A propeller motor's aluminium hub sits on top of two bearings. The shaft centres the hub in them and holds it down. All heights are from the motor's mounting face.

- Bearings: 10 mm bore, at 1.8–7.8 and 14.8–20.8 mm. They must slide on by hand. A spacer between their inner rings and a 0.2 mm shim between the upper one and the hub, both of 10.1 mm bore, pass the clamping on.
- Hub: 10.2 mm bore from 21 to 25.8 mm, then a 12 mm recess. The propeller's spigot fills the recess from 27.5 mm upward. The hub is fitted for good, from below.
- Retainer under the lower bearing: it reaches up to 3 mm inside the bearing and is held by an M4 screw whose tip stands at 10.5 mm. The screw must clamp the bearings, not the shaft's end, with 2 kN.
- Loads: 45 N pulling the hub up; 4.5 N m of bending from a hand on the rotor.
- Rain collects in the recess and must not get through.
- 1,500 a year.

Bearings that slide on by hand need a hard, exact surface, so the shaft is turned from stainless steel 420, hardened, and ground in one holding. The journal is ground to 9.985–9.991 mm and drawn at 9.988 mm. A normal bearing's bore may be as small as 9.992 mm, for which a journal of 9.996 mm would be 0.004 mm too thick. Bores of 9.992–10 mm now leave 0.001–0.015 mm of play, and the clamping holds the inner rings.

The hub seat is 10.23 mm, a press fit of 0.03 mm over 3.9 mm of length. It is thicker than the journal, so the journal passes the hub's bore untouched. A narrow relief above it lets the grinding wheel run out.

A head, 11.7 mm across and 1.2 mm thick, rests on the hub's step, so neither thrust nor clamping relies on the press fit. Under 2 kN it shears at 2,000 / (π × 9.9 × 1.2) = 54 MPa. Its top, at 27 mm, stays 0.5 mm below the spigot.

The M4 hole is blind, and retaining compound seals the gap round the head, so no rain comes through. The shaft ends at 3.6 mm, 0.6 mm short of the retainer, and the screw still engages 6.9 mm. Bending gives 4,500 / 98 = 46 MPa.

CAD program (FreeCAD, mm):

```python
"""Shaft. Its lower end is at z = 0 here, which is 3.6 mm above the mounting face."""

import math

import FreeCAD as App
import Part
from FreeCAD import Vector

EDGE = 0.3  # broken edges and lead-ins
PILOT_D = 12
BOSS_Z = 21
HUB_BORE, HEAD_Z = 10.2, 25.8  # reamed seat of the shaft and the step under its head
BEARING_BORE = 10
BEARING_W = 6
BEARING_SPAN = 13  # between the two rows of balls
SHIM_T = 0.2
UPPER_Z = BOSS_Z - SHIM_T - BEARING_W
LOWER_Z = UPPER_Z - BEARING_SPAN
SCREW_D = 4
RETAINER_PILOT_H = 1.2
SHAFT_Z = LOWER_Z + RETAINER_PILOT_H + 0.6  # short of the retainer, so that the screw clamps the inner rings
JOURNAL_D = BEARING_BORE - 0.012  # ground to 9.985–9.991: slides by hand into the smallest bearing bore, 9.992
PRESS_D = HUB_BORE + 0.03
HEAD_D, HEAD_H = PILOT_D - 0.3, 1.2  # closed, and sealed to the hub: rain reaches neither the fit nor the screw
SHAFT_L = HEAD_Z + HEAD_H - SHAFT_Z
RELIEF_D, RELIEF_W = 9.9, 0.6  # run-out for the grinding wheel
SHAFT_HOLE_H = 11
DRILL_POINT = 140


def turned(outline):
    """The half section through (radius, height) points, ready to revolve."""
    points = [Vector(r, 0, z) for r, z in outline]
    return Part.Face(Part.makePolygon(points + points[:1]))


seat, head = BOSS_Z - SHAFT_Z, HEAD_Z - SHAFT_Z
shaft = turned([
    (SCREW_D / 2, 0), (JOURNAL_D / 2 - EDGE, 0), (JOURNAL_D / 2, EDGE), (JOURNAL_D / 2, seat), (PRESS_D / 2, seat + EDGE),
    (PRESS_D / 2, head - RELIEF_W), (RELIEF_D / 2, head - RELIEF_W), (RELIEF_D / 2, head), (HEAD_D / 2, head),
    (HEAD_D / 2, SHAFT_L - EDGE), (HEAD_D / 2 - EDGE, SHAFT_L), (0, SHAFT_L),
    (0, SHAFT_HOLE_H + SCREW_D / 2 / math.tan(math.radians(DRILL_POINT / 2))), (SCREW_D / 2, SHAFT_HOLE_H),  # M4
]).revolve(Vector(0, 0, 0), Vector(0, 0, 1), 360)

result = shaft
Part.show(result)
```
